A robot's pedestal ends in a tower, and a plastic cable housing sits on top, reaching forward over the shoulder. This part carries the housing.

Datum: shoulder axis, tower top at z 0, x to the rear. The tower begins at x 96 and has M6 threads at x 131 and 153, y ±44. Cables rise through its 42 × 60 mm opening centred at x 125. The housing is open below, with 3 mm walls and its edge at z 15. Its outline has a round nose of 63 mm radius about the axis, and ends square at x 169 with 12 mm corners. Four posts with M4 studs 6 mm long hold its roof, at x 42 and 116, y ±45.

Screw heads on the turning arm pass 4 mm below z 0. Allow for 100 N of hand load at the nose. Yearly need: 600.

The part reaches 159 mm beyond the tower with only 4 mm beneath it, so it must be stiff without growing downward. I mill it from 6061-T6 plate as a shallow tray with a flat underside.

The floor is 8 mm thick. Counting the floor alone, 100 N at the nose bends it by 100 × 159³ / (3 × 69,000 × 5,376) = 0.36 mm. A rim 6 mm wide, rising to z 15, stiffens it further and carries the housing's edge.

Inside the housing's wall a lip stands 3 mm higher, with 0.4 mm of play. It locates the housing, so that the wall needs no screws.

The 8 mm floor also takes the posts' M4 studs over their whole 6 mm. Four 6.6 mm holes take the tower's screws, and the cable opening repeats the tower's. A casting would need its own pattern and still be milled on most faces.

The model, in CadQuery:

```python
"""Housing floor."""

import cadquery as cq


def pairs(xs, y):
    return [(x, side * y) for x in xs for side in (-1, 1)]


CLEAR = {3: 3.4, 4: 4.5, 5: 5.5, 6: 6.6, 8: 9}  # ISO 273 medium
CABLE_WAY_X, CABLE_WAY = 125, (42, 60, 12)
TOWER_TAPS = pairs((131, 153), 44)
HOUSING_R = 63
HOUSING_REAR = 169
HOUSING_CORNER = 12
BAND_H = 15
SHELL, FLOOR_T, FLOOR_RIM, FLOOR_LIP = 3, 8, 6, 3
POST_TAPS = pairs((42, 116), 45)
POST_TAP_D = 4


def nosed(r, nose_x, rear, z, corner):
    """A plan that is round toward -x and square toward +x."""
    return (
        cq.Workplane("XY", origin=(0, 0, z))
        .moveTo(nose_x, r)
        .threePointArc((nose_x - r, 0), (nose_x, -r))
        .lineTo(rear - corner, -r)
        .tangentArcPoint((corner, corner))
        .lineTo(rear, r - corner)
        .tangentArcPoint((-corner, corner))
        .close()
    )


def housing_plan(inset, z):
    return nosed(HOUSING_R - inset, 0, HOUSING_REAR - inset, z, HOUSING_CORNER - inset)


way_length, way_width, way_corner = CABLE_WAY
cable_way = (
    cq.Workplane("XY", origin=(CABLE_WAY_X, 0, 0))
    .box(way_length, way_width, FLOOR_T, centered=(True, True, False))
    .edges("|Z")
    .fillet(way_corner)
)

floor = (
    housing_plan(0, 0).extrude(BAND_H)
    .union(housing_plan(SHELL + 0.4, BAND_H).extrude(FLOOR_LIP))
    .cut(housing_plan(FLOOR_RIM, FLOOR_T).extrude(BAND_H))
    .cut(cable_way)
    .copyWorkplane(cq.Workplane("XY", origin=(0, 0, FLOOR_T)))
    .pushPoints(POST_TAPS)
    .hole(POST_TAP_D)
    .pushPoints(TOWER_TAPS)
    .hole(CLEAR[6])
)

result = floor
```
